- The bottom frame of a hinged sheet-steel cover. It stiffens the open edge and presses on a gasket.
- Datum: the machine's centreline, and the outer face of the cover's front apron; distances run to the rear.
- It fits inside 1.5 mm sheets whose inner faces are 438.5 mm either side, 1.5 mm at the front and 892.5 mm at the rear. The rear corners have an inside radius of 48.5 mm; the front ones are square.
- The gasket is 10 mm wide. Its outer edges lie 430 mm either side, and at 3 and 878 mm.
- Two upright lugs, 26 mm wide and 6 mm thick, pass through it 145 mm either side, at 22 mm.
- Gas springs swing up to 405 mm from the centreline; each pushes with 585 N on brackets that stand on the frame.
- Damp; hands reach inside. 200 a year.

The gasket needs one flat, unbroken face. A frame welded from four strips would have joints across it and more heat to warp it, so I laser-cut a single piece from 3 mm DC01, twice the thickness of the sheets around it. The middle that drops out, about 817 × 821 mm, can be used for smaller parts.

The band is 30 mm wide at the sides and rear. Its inner edge lies 408.5 mm from the centreline, 3.5 mm outside the springs, and the gasket is covered all round.

At the front the band is 40 mm, because the lugs pass through it. Their openings are 34 × 14 mm, 4 mm clear on every side for the cover's swing and welding scatter, and still leave 2 mm of land beside the gasket.

The frame is too long to tumble, so the edges are broken by hand to 0.3 mm before welding.

The model, in CadQuery:

```python
"""Sill.

The origin is on the machine's centreline, 392 mm behind the outer face of the front apron; +y runs to the rear, and the face at z = 0 presses on the gasket.
"""

import cadquery as cq

EDGE_BREAK = 0.3  # on the free cut edges of sheets and plates too long to tumble, which are brushed or dressed by hand before welding
FRONT_Y = -392
SKIN_T, COVER_W, COVER_Y, COVER_R = 1.5, 880, (-525, 502), (85, 50)
SILL_T, SILL_W, SILL_FRONT = 3, 30, 40
LOCK_X = 145
LOCK_LUG = (26, 6)
LOCK_LUG_Y = -370
SILL_IN = COVER_W / 2 - SKIN_T - SILL_W


def plan(width, y0, y1, r0, r1):
    """A rectangle between y0 and y1, with corners of r0 in front and r1 behind."""
    shape = cq.Workplane("XY").center(0, (y0 + y1) / 2).rect(width, y1 - y0).extrude(SILL_T)
    for end, radius in (("<Y", r0), (">Y", r1)):
        if radius:
            shape = shape.edges("|Z").edges(end).fillet(radius)
    return shape


front, rear = FRONT_Y + SKIN_T, COVER_Y[1] - SKIN_T
lock_openings = (
    cq.Workplane("XY")
    .pushPoints([(x, LOCK_LUG_Y) for x in (-LOCK_X, LOCK_X)])
    .rect(LOCK_LUG[0] + 8, LOCK_LUG[1] + 8)
    .extrude(SILL_T)
    .edges("|Z")
    .fillet(2)
)
sill = (
    plan(COVER_W - 2 * SKIN_T, front, rear, 0, COVER_R[1] - SKIN_T)
    .cut(plan(2 * SILL_IN, front + SILL_FRONT, rear - SILL_W, 10, COVER_R[1] - SILL_W))
    .cut(lock_openings)
    .faces("|Z")
    .edges()
    .chamfer(EDGE_BREAK)
)

result = sill
```
